One of two arms that hang a cooling pack from an engine's front foot, this one bears 50 kg at the coolers' feet, 42 mm behind the pack's front, and three times that in a jolt. With x measured back from that front, z down from the fan's axis and y outward from the foot's upright face, the foot has M10 threads at x 432 and 492, z 450 and 515; a cross member for the coolers meets the arm's inner face from x 12 to 112, with its top at z 532. The fan shroud and a guard rest on the arm at z 400, each by an M8 screw at y 32, x 298 and 440, while the coolers' undersides at z 510 leave no room above that as far back as x 115; 300 a year.

It's a cantilever in one upright plane, so an upright plate does the work. I cut it from 9.53 mm S235 and fold its top edge outward as a 55 mm shelf for shroud and guard.

In front, the arm has to pass under the coolers. There it is a neck 42 mm high, from z 514 to 556, which leaves 4 mm of air. The neck is the weak section. With 1.5 kN at the feet and a lever of 186 mm to where it deepens, the stress is 279,000 / 2,800 = 100 MPa, well below yield. Behind x 280 the plate is 156 mm high, and four M10 bolts hold it to the foot.

The shelf's two screw holes lie only 6 mm from the end of the bend. Cut beforehand they would be pulled oval, so they are drilled after folding. The plate also has a 14 mm hole below the shelf.

The part in CadQuery (millimetres):

```python
"""Near arm. Origin on the fan's axis, in the pack's front; z points up. The foot's upright face is at y -305, and outward is toward -y."""

import cadquery as cq

BEND_R = {0.25: 0.3, 1.52: 2, 1.9: 2, 2.66: 3, 3.04: 4, 4.76: 6, 6.35: 8, 9.53: 12}  # inside bend radius for each gauge
CLEAR = {4: 4.5, 5: 5.5, 6: 6.6, 8: 9, 10: 11, 12: 13.5, 14: 15, 16: 17.5}
SIDES = (-1, 1)  # near, far
CORE_H = 800
ARM_T = 9.53
ARM_Y = 305
CRADLE_X = (12, 112)
ARM_NECK = (-556, -514)
ARM_FLANGE = 55
ARM_NOSE = 280
SHROUD_FEET = [(298, s * 337) for s in SIDES]  # with the coolers' feet they hold the pack upright
ARM_BOLTS = [(x, z) for x in (432, 492) for z in (-515, -450)]
GUARD_FOOT = (440, SHROUD_FEET[1][1])


def arm_flange_bolts(side):
    return [SHROUD_FEET[side > 0], (GUARD_FOOT[0], side * GUARD_FOOT[1])]


side = -1

y, top, end, (low, high) = side * ARM_Y, -CORE_H / 2, 515, ARM_NECK

plate = (
    cq.Workplane("XZ", origin=(0, y, 0))
    .polyline([
        (CRADLE_X[0], low),
        (end, low),
        (end, top - 26),
        (ARM_NOSE, top - 26),
        (ARM_NOSE, top - 58),
        (228, high),
        (CRADLE_X[0], high),
    ])
    .close()
    .extrude(ARM_T)
)
plate = plate.edges("|Y and (<X or (>X and <Z))").fillet(4)
plate = plate.edges(cq.selectors.NearestToPointSelector((ARM_NOSE, y - ARM_T / 2, top - 58))).fillet(20)
plate = plate.edges(cq.selectors.NearestToPointSelector((228, y - ARM_T / 2, high))).fillet(40)

inner = BEND_R[ARM_T]
flange = (
    cq.Workplane("YZ", origin=(ARM_NOSE, 0, 0))
    .polyline([
        (y, top - 30),
        (y, top),
        (y - ARM_FLANGE, top),
        (y - ARM_FLANGE, top - ARM_T),
        (y - ARM_T, top - ARM_T),
        (y - ARM_T, top - 30),
    ])
    .close()
    .extrude(end - ARM_NOSE)
)
flange = flange.edges(
    cq.selectors.NearestToPointSelector(((ARM_NOSE + end) / 2, y - ARM_T, top - ARM_T))
).fillet(inner)
flange = flange.edges("|X and >Y and >Z").fillet(inner + ARM_T)

plate_holes = (
    cq.Workplane("XZ", origin=(0, y, 0))
    .pushPoints(ARM_BOLTS)
    .circle(CLEAR[10] / 2)
    .extrude(ARM_T)
    .pushPoints([(325, -484)])
    .circle(14 / 2)
    .extrude(ARM_T)
)
flange_holes = (
    cq.Workplane("XY", origin=(0, 0, top))
    .pushPoints(arm_flange_bolts(side))
    .circle(CLEAR[8] / 2)
    .extrude(-ARM_T)
)

arm = plate.union(flange).cut(plate_holes).cut(flange_holes)

result = arm
```
